- Lid of a tracked robot's hull, and foundation of its arm. Datum: the turret's axis on the lid's top; x to the rear, y to the right, in mm.
- Hull: 220 wide outside, 204 inside, rear end at x = 480. The front wall slopes at 65° and meets the top at x = -115. Its rim lies 18 below the top and takes a seal squeezed to 2.
- Six M5 screws come through the hull's sides, 24 below the top, at x = -65, 115 and 285. Two latches pull on the front slope, each with two M4.
- Turret: pilot 95.85, eight M5 on a 105 circle, cable passage in the middle, 8 mm stop pin at x = -95, M8 x 1 sensor at x = 95. It brings 150 N m of tilting.
- Mast: two M6 at (297 and 323, 69.5). Rubber buffer: M8, 20 deep, at (155, 94).
- Panel holes: 16.2 at (447, 52), 10.2 at (373, 76), M12 at (99, -76).
- Rain. 20 a year.

The arm's 150 N m arrives on eight screws, at most 4 x 150 / (8 x 0.105) = 714 N each. I want solid metal there, so the lid is one piece of 6061, milled from both faces, with no joint to leak.

It is 16 mm thick, which fills the height between seal and top. Round the turret's screws that thickness stays. Behind it three bays are hollowed from below to a 5 mm skin, with a solid band left under the mast's screws. The bays' 10 mm corners suit a large cutter.

Along each side a rib, 13.8 mm wide and 14 mm high, drops into the hull with 0.2 mm of play. It centres the lid, takes the side screws' threads and gives the buffer's M8 its depth. Its lower edges have a 1 mm bevel, so the lid finds its way in.

The turret's pilot sits in a 96 mm recess, 2.5 mm deep. The long top edges are rounded 6 mm.

The part in CadQuery (millimetres):

```python
"""Deck. Its top lies at z = 0 and the turret's axis at x = -35, so each x here is 35 less than in the brief."""

import math
import cadquery as cq

PITCH = {2: 0.4, 2.5: 0.45, 3: 0.5, 4: 0.7, 5: 0.8, 6: 1, 8: 1.25, 10: 1.5, 12: 1.75, 16: 2}
TAP_DRILL = {2: 1.6, 2.5: 2.05, 3: 2.5, 4: 3.3, 5: 4.2, 6: 5, 8: 6.8, 10: 8.5, 12: 10.2, 16: 14}
LEAD_IN = 0.5
HULL_HALF = 110
SIDE_T = 8
RIM_Z = 208
DECK_Z = 226
DECK_FRONT, HULL_REAR = -150, 445
GLACIS = 65  # slope of the front wall
GASKET_T = 2
DECK_ROUND, DECK_SKIN = 6, 5
DECK_RAIL = (-125, 410, 14, 14)  # from, to, width, height of the ribs that drop into the hull
DECK_BAYS = ((48, 145), (155, 252), (298, 428))
DECK_SCREW_X, DECK_SCREW_Z = (-100, 80, 250), 202  # with the nose down the tracks lie under them
LATCH_Y = 78
LATCH_DOWN = 40
VENT_AT = (64, -76)
SOCKET_AT = (412, 52)
ROD_AERIAL_AT = (338, 76)
TURRET_X = -35
SLEW_BEARING = (55, 120, 15, 85, 65, 105)  # bore, outside, width, rollers, bolt circles
SLEW_INDEX = (8, 30, 1)  # thread, length, gap: a switch in the deck sees the turntable's stop pin when the arm is straight ahead
SLEW_STOP = (8, 24, 95)  # diameter, length, radius: a pin in the deck and one in the turntable meet at 175 degrees
MAST_AT = (275, 107)
MAST_W = 25
MAST_BRACKET = (44, 34, 12, 15)
MAST_BUFFER = (30, 30, 20)
MAST_BUFFER_AT = (120, 94)
SIDES = {-1: "left", 1: "right"}


def sin(degrees):
    return math.sin(math.radians(degrees))


def cos(degrees):
    return math.cos(math.radians(degrees))


def glacis_x(z):
    return DECK_FRONT - (DECK_Z - z) * cos(GLACIS) / sin(GLACIS)


HULL_INSIDE = HULL_HALF - SIDE_T
DECK_UNDER = RIM_Z + GASKET_T
INDEX_AT = (TURRET_X + SLEW_STOP[2], 0)


def tapped(body, m, depth, plane, points):
    """Blind threads for screws that go so deep under each place: tapped 1.5 pitches deeper, and drilled 2 more."""
    return (
        body.copyWorkplane(cq.Workplane(plane))
        .pushPoints(points)
        .cboreHole(TAP_DRILL[m], m, depth + 1.5 * PITCH[m], depth + 3.5 * PITCH[m])
    )


FRONT_WALL = cq.Plane(
    origin=(DECK_FRONT, 0, 0), xDir=(cos(GLACIS), 0, sin(GLACIS)), normal=(-sin(GLACIS), 0, cos(GLACIS))
)  # x runs up the slope
LATCHES = [(-LATCH_DOWN - 3, side * LATCH_Y) for side in SIDES]
LATCH_REACH = 26.2
CATCH_SCREWS = ((9.5, -11), (9.5, 11))


def mast_screws(x, y):
    return [(x + side * 13, y + 9) for side in SIDES]


under = DECK_UNDER - DECK_Z
x0, x1, wide, high = DECK_RAIL

deck = (
    cq.Workplane("XZ")
    .polyline([(glacis_x(DECK_UNDER), under), (HULL_REAR, under), (HULL_REAR, 0), (DECK_FRONT, 0)])
    .close()
    .extrude(HULL_HALF, both=True)
    .edges("|X and >Z")
    .fillet(DECK_ROUND)
)

rails = (
    cq.Workplane("XY", origin=(0, 0, under))
    .pushPoints([((x0 + x1) / 2, side * (HULL_INSIDE - (wide + 0.2) / 2)) for side in SIDES])
    .rect(x1 - x0, wide - 0.2)
    .extrude(-high)
    .edges("|Z")
    .fillet(3)
    .faces("<Z")
    .edges()
    .chamfer(1)
)
deck = deck.union(rails)
for side in SIDES:
    rail_side = cq.Plane(
        origin=(0, side * (HULL_INSIDE - 0.2), DECK_SCREW_Z - DECK_Z), xDir=(1, 0, 0), normal=(0, side, 0)
    )
    deck = tapped(deck, 5, 8, rail_side, [(x, 0) for x in DECK_SCREW_X])

for a, b in DECK_BAYS:
    bay = (
        cq.Workplane("XY", origin=((a + b) / 2, 0, under))
        .rect(b - a, 2 * (HULL_INSIDE - wide))
        .extrude(-DECK_SKIN - under)
        .edges("|Z")
        .fillet(10)
    )
    deck = deck.cut(bay)

deck = (
    deck.copyWorkplane(cq.Workplane("XY"))
    .pushPoints([(TURRET_X, 0)])
    .hole(96, 2.5)  # pilot of the turret's gear
    .pushPoints([(TURRET_X - SLEW_STOP[2], 0)])
    .hole(SLEW_STOP[0], 10.5)
    .faces(">Z")
    .edges("%CIRCLE")
    .chamfer(LEAD_IN)
)
deck = tapped(deck, 8, MAST_BUFFER[2], cq.Plane.XY(), [MAST_BUFFER_AT])
deck = (
    deck.copyWorkplane(cq.Workplane("XY", origin=(TURRET_X, 0, 0)))
    .pushPoints([(0, 0)])
    .hole(40)
    .polarArray(SLEW_BEARING[5] / 2, 0, 360, 8)
    .hole(5)
)
deck = (
    deck.copyWorkplane(cq.Workplane("XY"))
    .pushPoints(mast_screws(MAST_AT[0], MAST_AT[1] - MAST_W / 2 - MAST_BRACKET[1]))
    .hole(6)
    .pushPoints([SOCKET_AT])
    .hole(16.2)
    .pushPoints([VENT_AT])
    .hole(12)
    .pushPoints([INDEX_AT])
    .hole(SLEW_INDEX[0])
    .pushPoints([ROD_AERIAL_AT])
    .hole(10.2)
)
deck = tapped(
    deck, 4, 7, FRONT_WALL, [(u + LATCH_REACH + x, v + y) for u, v in LATCHES for x, y in CATCH_SCREWS]
)

result = deck
```
